Each of four motors on a quadcopter needs a base that joins its stator and bearings to the arm, 1,200 a year in all. Heights count from the arm's top face: four M3 screws on a 16 mm circle, at 45 degrees to the arm, rise 3 mm above it; the stator, 6 mm high with an 11.04 mm bore, starts at 5 mm, and its coils hang down to 3.8 mm; the shaft runs in two 4 x 9 x 4 mm ball bearings whose outer end faces must lie at 2.0 and 12.2 mm to leave 0.1 mm of end play. The rotor turns at up to 30,000 rpm with a 0.25 mm air gap, pulls up with 13 N and reacts 0.15 N m, while three leads in a sleeve 6.4 mm wide leave along the arm and cooling air must get in.

A 0.25 mm air gap leaves no room for bearings out of line, so tube, stator seat and both bearing seats are turned in one chucking from aluminium 7075-T6. The feet are then milled and tapped.

The tube is 11 mm outside and about 1 mm thick round the upper bearing. Between the two bearings a shoulder, bored 7.8 mm and 2.2 mm high, stops both outer rings. Upward thrust presses the lower bearing against it. Each shoulder face is placed within 0.02 mm, because these faces set the end play. A step 12.6 mm across carries the stator at 5 mm.

Four feet, 4.8 mm wide, reach out to the screws and leave the rest open for air. Standing at 45 degrees to the arm, they let the leads pass between them. They are 3 mm thick, so the threads use all of the screws' reach and the tips stay 0.8 mm below the coils. At 8 mm radius, 0.15 N m is under 5 N a screw.

The part in CadQuery (millimetres):

```python
"""Motor base."""

import math
import cadquery as cq

ARM_ANGLES = (45, 135, 225, 315)
M3 = 3
MOTOR_PCD = 16  # standard 16 mm motor pattern, four M3
STATOR_Z = 5
FOOT_H, FOOT_W, BASE_HUB_D, BASE_FILLET = 3, 4.8, 14, 1.6
TUBE_D, TUBE_TOP, STATOR_STOP_D = 11, 12.2, 12.6
BEARING_OD = 9
BEARING_W = 4
BEARING_SEAT = BEARING_OD - 0.01
BEARING_Z = (2, TUBE_TOP - BEARING_W)
SHOULDER_D, LEAD_IN = 7.8, 0.3


def base_cross():
    """The four feet of the motor base, seen from below."""
    cross = (
        cq.Workplane("XY")
        .transformed(rotate=(0, 0, ARM_ANGLES[0]))
        .circle(BASE_HUB_D / 2)
        .extrude(FOOT_H)
    )
    for angle in ARM_ANGLES[:2]:
        cross = cross.union(
            cq.Workplane("XY").slot2D(MOTOR_PCD + FOOT_W, FOOT_W, angle).extrude(FOOT_H)
        )
    return (
        cross.edges("|Z")
        .filter(lambda e: abs(math.hypot(e.Center().x, e.Center().y) - BASE_HUB_D / 2) < 0.01)
        .fillet(BASE_FILLET)
    )


bore, stop = BEARING_SEAT / 2, SHOULDER_D / 2

# bearing tube, with a step for the stator
tube = (
    cq.Workplane("XZ")
    .polyline([
        (0, FOOT_H), (STATOR_STOP_D / 2, FOOT_H), (STATOR_STOP_D / 2, STATOR_Z), (TUBE_D / 2, STATOR_Z),
        (TUBE_D / 2, TUBE_TOP - LEAD_IN), (TUBE_D / 2 - LEAD_IN, TUBE_TOP), (0, TUBE_TOP),
    ])
    .close()
    .revolve(360, (0, 0), (0, 1))
)

# two bearing seats and the shoulder between them
seats = (
    cq.Workplane("XZ")
    .polyline([
        (0, 0), (bore + LEAD_IN, 0), (bore, LEAD_IN), (bore, BEARING_Z[0] + BEARING_W),
        (stop, BEARING_Z[0] + BEARING_W), (stop, BEARING_Z[1]), (bore, BEARING_Z[1]),
        (bore, TUBE_TOP - LEAD_IN), (bore + LEAD_IN, TUBE_TOP), (0, TUBE_TOP),
    ])
    .close()
    .revolve(360, (0, 0), (0, 1))
)

motor_holes = (
    cq.Workplane("XY")
    .polarArray(MOTOR_PCD / 2, ARM_ANGLES[0], 360, len(ARM_ANGLES))
    .circle(M3 / 2)
    .extrude(FOOT_H)
)

base = base_cross().union(tube).cut(seats).cut(motor_holes)

result = base
```
